Moving half of a split bar that grips copper tube while its end is rolled to a 45° flare. Datum: x outward from the split, y along the bar, z up from the underside.

- Tubes of 19.05, 15.88, 12.70, 9.53, 7.94 and 6.35 mm stand at y −65, −40, −18.5, 0, 16.5 and 31. The facing half's seat mouths there are 25.2, 20, 16.9, 13.6, 10.5 and 8.8 mm, at z 14.3.
- The facing half runs from y −95 to 83.
- A 90° screw point presses opposite each tube at z 7.15, with up to 7.7 kN. Rolling thrust: 850 N.
- Hinge: 3 mm pin from below at x 4.5, y 47; link 2.93 mm thick, centred at z 5.5, reaching x 8. Opening 24°, shared equally.
- Pressed 3 mm guide pin: y −90.5, z 7.15. M3 screw from below: x 10.5, y 77.
- Frame room: x 15, z 14.8 mm. 8,000 a year.

The jaw must grip soft tube without slipping and take a hard screw point, so it is 42CrMo4, milled from heat-treated bar 14.3 mm square. The seats are hardened, the split is ground and the whole is nickel plated.

Each half bore is 0.05 mm wider than its tube, but centred 0.125 mm beyond the split. The tube drops in, and closing squeezes it by 0.2 mm. Six grooves, 0.8 mm wide and 0.2 mm deep, leave edges that bite against the rolling thrust.

Dimples of 4.8 mm at 90° match the screw's point and centre it on the tube. Behind the largest bore about 2.3 mm of steel is left under the dimple. The thinnest wall between seats is 2.4 mm.

From the hinge to the tail the split is cut back by 12°, half the opening. The link's slot is 9 mm deep, 1 mm more than the link reaches.

The model, in CadQuery:

```python
"""Swing jaw. It lies on the minus x side of the split, so the brief's x is minus x here."""

from math import radians, tan
import cadquery as cq

BREAK, PRESS = 0.5, 0.02  # how far the seats' pilot holes stay inside the tube's radius; interference of pins
BAR = 14.3  # 9/16 inch bar
NOSE_Y, TAIL_Y, END_FACE_D, END_ANGLE = -95, 83, 14, 30
SEATS = [(-65, 19.05, 25.2), (-40, 15.88, 20), (-18.5, 12.7, 16.9), (0, 9.53, 13.6), (16.5, 7.94, 10.5), (31, 6.35, 8.8)]
BORE_PLAY, BORE_SHIFT = 0.05, 0.125
GRIP_Z, GRIP_PITCH, GRIP_COUNT, GRIP_W, GRIP_DEPTH = 1.5, 1.6, 6, 0.8, 0.2  # grooves that bite the tube
DIMPLE_D, POINT_ANGLE = 4.8, 90
HINGE_X, HINGE_Y, VEE_ANGLE = 4.5, 47, 12
LINK_Z = 4
SLOT_R = 12
SLOT_DEPTH = 9
SLOT_W = 3
HINGE_PIN = 3
HINGE_PIN_DEPTH = 11.3
END_PIN_Y = -90.5
END_PIN = HINGE_PIN
END_EDGE = 0.4
TAIL_X = 10.5
TAIL_SCREW_Y = 77
TAIL_HOLE = 3.7
TAIL_THREAD = 6

vee = (TAIL_Y - HINGE_Y) * tan(radians(VEE_ANGLE))
run = (BAR - END_FACE_D / 2) * tan(radians(END_ANGLE))

top = cq.Workplane("XY", origin=(0, 0, BAR))
back = cq.Workplane(cq.Plane(origin=(-BAR, 0, BAR / 2), xDir=(0, 1, 0), normal=(-1, 0, 0)))

jaw = (
    cq.Workplane("XY")
    .polyline([(0, NOSE_Y), (-BAR, NOSE_Y), (-BAR, TAIL_Y), (-vee, TAIL_Y), (0, HINGE_Y)])
    .close()
    .extrude(BAR)
)

# turned end chamfers
turned = (
    cq.Workplane("XY", origin=(-BAR / 2, 0, BAR / 2))
    .polyline([
        (0, NOSE_Y), (END_FACE_D / 2, NOSE_Y), (BAR, NOSE_Y + run),
        (BAR, TAIL_Y - run), (END_FACE_D / 2, TAIL_Y), (0, TAIL_Y),
    ])
    .close()
    .revolve(360, (0, 0, 0), (0, 1, 0))
)
jaw = jaw.intersect(turned)

for y, tube, mouth in SEATS:
    jaw = jaw.copyWorkplane(top).pushPoints([(0, y)]).cskHole(tube - 2 * BREAK, mouth, 90, depth=BAR)
    bore = cq.Workplane("XY", origin=(BORE_SHIFT, y, 0)).circle((tube + BORE_PLAY) / 2).extrude(BAR)
    jaw = jaw.cut(bore)
    for i in range(GRIP_COUNT):
        groove = (
            cq.Workplane("XY", origin=(BORE_SHIFT, y, GRIP_Z + i * GRIP_PITCH))
            .circle((tube + BORE_PLAY) / 2 + GRIP_DEPTH)
            .extrude(GRIP_W)
        )
        jaw = jaw.cut(groove)
    dimple = cq.Solid.makeCone(
        DIMPLE_D / 2, 0, DIMPLE_D / 2 / tan(radians(POINT_ANGLE / 2)),
        pnt=cq.Vector(-BAR, y, BAR / 2), dir=cq.Vector(1, 0, 0),
    )
    jaw = jaw.cut(cq.Workplane(obj=dimple))

jaw = (
    jaw.copyWorkplane(back)
    .pushPoints([(END_PIN_Y, 0)])
    .cskHole(END_PIN - PRESS, END_PIN + 2 * END_EDGE, 90)
)

slot = cq.Workplane("XY", origin=(SLOT_R - SLOT_DEPTH, HINGE_Y, LINK_Z)).circle(SLOT_R).extrude(SLOT_W)
hinge_hole = (
    cq.Workplane("XY", origin=(-HINGE_X, HINGE_Y, 0))
    .circle((HINGE_PIN - PRESS) / 2)
    .extrude(HINGE_PIN_DEPTH)
)
jaw = jaw.cut(slot).cut(hinge_hole)

jaw = (
    jaw.copyWorkplane(top)
    .pushPoints([(-TAIL_X, TAIL_SCREW_Y)])
    .cboreHole(3, TAIL_HOLE, BAR - TAIL_THREAD)  # M3
)

result = jaw
```
